A toothed belt pulls a robot's carriage. Its teeth lie in a grooved jaw under the carriage, and this part presses on the belt's back so that they can't climb out. Datum: lower edge of the jaw, on its centre line.

- The belt is 15 mm wide, from 0.5 to 15.5 mm above the datum. Its back stands 0.15 mm proud of a lip on the jaw.
- The lip runs from 16.7 to 22 mm, and the jaw is 30 mm long.
- Two M3 screws come through the lip from the jaw's side, 5 mm each side of centre and 19 mm up. They stand 2.9 mm out of it.
- Guide blocks travel alongside, 3.7 mm beyond the lip's face.
- The belt pulls with up to 163 N; the jaw's grooves take it.
- Indoor use, 800 a year.

Only 3.7 mm lies between lip and guide blocks, which rules out nuts or screw heads on this side. The part therefore has to be its own nut: a flat plate, 30 by 22 by 3 mm, with two M3 threads right through. It leaves 0.7 mm to the blocks, and the screws end just inside its outer face.

Three millimetres is one screw diameter of thread. That suits steel but would be short in aluminium, so the plate is DC01, laser-cut, tapped and zinc-plated.

It covers the jaw's full length and the belt's full width. As the screws tighten, it squeezes the belt by 0.15 mm until it meets the lip, which sets the squeeze whatever the fitter's hand. The corners are rounded to 1 mm. No teeth are needed on this side, since the pull goes into the jaw.

CAD program (build123d, mm):

```python
"""Belt clamp. The brief's datum, the jaw's lower edge, is at z = 2. The plate's outer face is at y = 0, and the face toward belt and lip at y = -3."""

from build123d import *

def both(half, middle=0):
    return middle - half, middle + half


def grid(across, along):
    return [(a, b) for a in across for b in along]


BLOCK_H = 24
ANCHOR_HALF = 15
ANCHOR_LOW = 2
CLAMP_T = 3
PINCH_SPOTS = grid((-5, 5), (21,))
WAYS = {"+X": (1, 0, 0), "-X": (-1, 0, 0), "+Y": (0, 1, 0), "-Y": (0, -1, 0), "+Z": (0, 0, 1), "-Z": (0, 0, -1)}
CUT = Mode.SUBTRACT
DOWN = (Align.CENTER, Align.CENTER, Align.MAX)


def on(side, level, spots=((0, 0),), frame=Location()):
    """Places on a face that looks toward side. Spots give the two other coordinates, in the order x, y, z."""
    k, across = "XYZ".index(side[1]), (0, 1, 0) if side[1] == "X" else (1, 0, 0)
    return [frame * Location(Plane((*spot[:k], level, *spot[k:]), x_dir=across, z_dir=WAYS[side])) for spot in spots]


def block(xs, ys, zs, mode=Mode.ADD, r=0, axis=Axis.Z):
    """A box between limits, with its edges along axis rounded."""
    box = Solid.make_box(xs[1] - xs[0], ys[1] - ys[0], zs[1] - zs[0], Plane((xs[0], ys[0], zs[0])))
    add(box.fillet(r, box.edges().filter_by(axis)) if r else box, mode=mode)


def drill(places, d, depth):
    with Locations(*places):
        Cylinder(d / 2, depth, align=DOWN, mode=CUT)


with BuildPart() as clamp:
    block(both(ANCHOR_HALF), (-CLAMP_T, 0), (ANCHOR_LOW, BLOCK_H), r=1, axis=Axis.Y)
    drill(on("+Y", 0, PINCH_SPOTS), 3, CLAMP_T)

result = clamp.part
```
